A small desktop robot arm needs a foot. Heights are from the table, radii from the vertical turning axis.

- Hold a servo horn still on the axis: hub 7 mm, one arm 1.5 mm thick reaching 16.4 mm, outer face down at height 2.5. The servo shaft has an M2 thread facing down.
- The servo turns above height 7.
- The arm swings 90° either side of the front. With its load it weighs 57 g, centred 154 mm out; the turret adds 27 g on the axis. Nothing may tip, and 4 mm screws must be able to fix the foot to a bench.
- Carry a 32 mm square circuit board with four 2.7 mm holes on a 25.5 mm square; a second board hangs under its middle, lower face 8.7 mm below the first one's underside, with pins and parts beneath. The second board is 20.8 mm wide over its middle 18.4 mm, and at most 16.4 mm wide from there out to its full length of 29 mm.
- Carry a removable 40 g battery, 29 x 53 x 14.5 mm.
- Stay within 210 x 297 mm.
- Indoors, 10 to 35 °C; 200 a year.

Tipping sets the outline. A ring of 129 mm with ears on a radius of 75 mm puts the nearest tipping line 64.5 mm out. There the arm pulls with 57 x 89.5 = 5,100 g mm. Foot, boards and turret, about 86 g, hold with 5,500 before the battery helps. Battery and boards go behind the swing.

It is printed flat in PLA with 50% infill, because weight is useful here and 200 a year don't pay for a mould. The plate is 4.5 mm thick. The horn lies in a recess 2.0 mm deep, which leaves 2.5 mm for a countersunk screw from below.

Three ears have 4.5 mm countersunk holes. The countersinks are 6.5 mm wide, so the 8 mm head of a 4 mm screw stands about 0.75 mm proud; it holds the foot all the same. The fourth side carries the battery tray, with 0.25 mm round the pack and a groove underneath for a strap. Four 6.8 mm posts end at 19.1 mm, which leaves 5.9 mm under the hanging board for its pins and parts.

The part in build123d (millimetres):

```python
"""Foot. The table is z = 0 and the turning axis is z; the arm's front is at -45 degrees from +x."""

import math
from build123d import *

LOW = (Align.CENTER, Align.CENTER, Align.MIN)
CUT = Mode.SUBTRACT
FIT = 0.25              # round the battery pack, and beside its strap
HORN_FIT = 0.15         # round a horn
LEAD_IN = 0.4
PILOT_DEPTH = 6.8
CLEAR = 2.4             # for 2 mm screws
SERVO_H = 30.8
HORN_HUB = 7
HORN_T = 1.5
HORN_REACH, HORN_ROOT, HORN_TIP = 14.5, 5.4, 3.8
HORN_FACE = SERVO_H + HORN_T
FOOT_T = 4.5
RING_OUT, RING_IN, HUB_R, SPOKE_W = 64.5, 48, 21.5, 21.5
LUG_AT, LUG_R, LUG_ROOT, LUG_HOLE = 75, 8, 26, 4.5
FOOT_EDGE = 2
DECK_AT, DECK_TURN, DECK_RIM = 80.6, 45, 0.1
POST_PITCH, POST_D, POST_TOP, POST_PILOT = 25.5, 6.8, 19.1, 2
BASE_HORN_TURN = 90     # the horn points to the ear with the battery's tray, at +y
BASE_SERVO_Z = 34.8
POSTS = [(a * POST_PITCH / 2, b * POST_PITCH / 2) for a in (1, -1) for b in (1, -1)]
PACK_W = 29
PACK_L = 53
PACK_AT = (-14, 91)
TRAY_FLOOR, TRAY_WALL, TRAY_H = 2.7, 1.8, 9.9
TRAY_W, TRAY_L = (size + 2 * (FIT + TRAY_WALL) for size in (PACK_W, PACK_L))
STRAP_W = 10
STRAP_GROOVE = 1.3


def polar(r, angle):
    return r * math.cos(math.radians(angle)), r * math.sin(math.radians(angle))


def horn_outline(grow=0.0):
    with BuildSketch(mode=Mode.PRIVATE) as s:
        Circle(HORN_HUB / 2 + grow)
        root, tip = HORN_ROOT / 2 + grow, HORN_TIP / 2 + grow
        Polygon((0, -root), (HORN_REACH, -tip), (HORN_REACH, tip), (0, root), align=None)
        with Locations((HORN_REACH, 0)):
            Circle(tip)
    return s.sketch


def horn_recess(mouth, depth):
    """The room for a horn, so deep under that plane, with its lead-in."""
    with BuildPart(mode=Mode.PRIVATE) as room:
        extrude(mouth * horn_outline(HORN_FIT), -depth)
        loft([mouth * horn_outline(HORN_FIT + LEAD_IN), mouth.offset(-LEAD_IN) * horn_outline(HORN_FIT)], ruled=True)
    return room.part


def lead_in(mouth, length, width):
    """Chamfers the mouth of a square pocket, which lies under that plane."""
    with BuildSketch(mouth, mode=Mode.PRIVATE) as rim:
        Rectangle(length + 2 * LEAD_IN, width + 2 * LEAD_IN)
    extrude(rim.sketch, -LEAD_IN, taper=45, mode=CUT)


deck = Rot(0, 0, DECK_TURN) * Pos(0, DECK_AT)
with BuildPart() as foot:
    # Ring with three holed ears; the fourth carries the battery's tray
    with BuildSketch() as ring:
        Circle(RING_OUT)
        root = math.sqrt(RING_OUT ** 2 - (LUG_ROOT / 2) ** 2)
        reach = math.hypot(LUG_AT - root, LUG_ROOT / 2)
        flank = polar(LUG_R, math.degrees(math.atan2(LUG_ROOT / 2, root - LUG_AT) - math.acos(LUG_R / reach)))
        with PolarLocations(0, 4):
            Polygon((root, -LUG_ROOT / 2), (LUG_AT + flank[0], -flank[1]), (LUG_AT + flank[0], flank[1]), (root, LUG_ROOT / 2), align=None)
        with PolarLocations(LUG_AT, 4):
            Circle(LUG_R)
    extrude(amount=FOOT_T)
    fillet(foot.edges().group_by(Axis.Z)[-1], FOOT_EDGE)
    with Locations((0, 0, FOOT_T)), PolarLocations(LUG_AT, 3, 180, 270):
        CounterSinkHole(LUG_HOLE / 2, LUG_HOLE / 2 + 1, counter_sink_angle=90)
    # Windows between hub, spokes and ring
    with BuildSketch():
        Circle(RING_IN)
        Circle(HUB_R, mode=CUT)
        Rectangle(2 * RING_OUT, SPOKE_W, mode=CUT)
        Rectangle(SPOKE_W, 2 * RING_OUT, mode=CUT)
    extrude(amount=FOOT_T, mode=CUT)
    # Deck and posts for the circuit boards
    with BuildSketch():
        with Locations(deck * Pos(0, -POST_D)):
            RectangleRounded(POST_PITCH + POST_D + 2 * DECK_RIM, POST_PITCH + 3 * POST_D + 2 * DECK_RIM, POST_D / 2 + DECK_RIM)
        Circle(RING_IN + 2 * FOOT_EDGE, mode=CUT)
    extrude(amount=FOOT_T)
    with Locations(deck), Locations(*POSTS):
        Cylinder(POST_D / 2, POST_TOP, align=LOW)
    with Locations(deck * Pos(0, 0, POST_TOP)), Locations(*POSTS):
        CounterSinkHole(POST_PILOT / 2, POST_PILOT / 2 + LEAD_IN, PILOT_DEPTH + 1, 90)
    # Battery tray, with a groove underneath for the strap
    with BuildSketch(), Locations(PACK_AT):
        RectangleRounded(TRAY_W, TRAY_L, TRAY_WALL)
    extrude(amount=TRAY_H)
    with Locations((*PACK_AT, TRAY_FLOOR)):
        Box(PACK_W + 2 * FIT, PACK_L + 2 * FIT, TRAY_H, align=LOW, mode=CUT)
    lead_in(Plane((*PACK_AT, TRAY_H)), PACK_W + 2 * FIT, PACK_L + 2 * FIT)
    with Locations(PACK_AT):
        Box(TRAY_W, STRAP_W + 2 * FIT, STRAP_GROOVE, align=LOW, mode=CUT)
    # Horn recess, and its screw from below
    add(horn_recess(Plane.XY.offset(FOOT_T).rotated((0, 0, BASE_HORN_TURN)), FOOT_T + HORN_FACE - BASE_SERVO_Z), mode=CUT)
    with Locations(Rot(180, 0, 0)):
        CounterSinkHole(CLEAR / 2, 2.4, FOOT_T, 90)     # ISO 10642 M2

result = foot.part
```
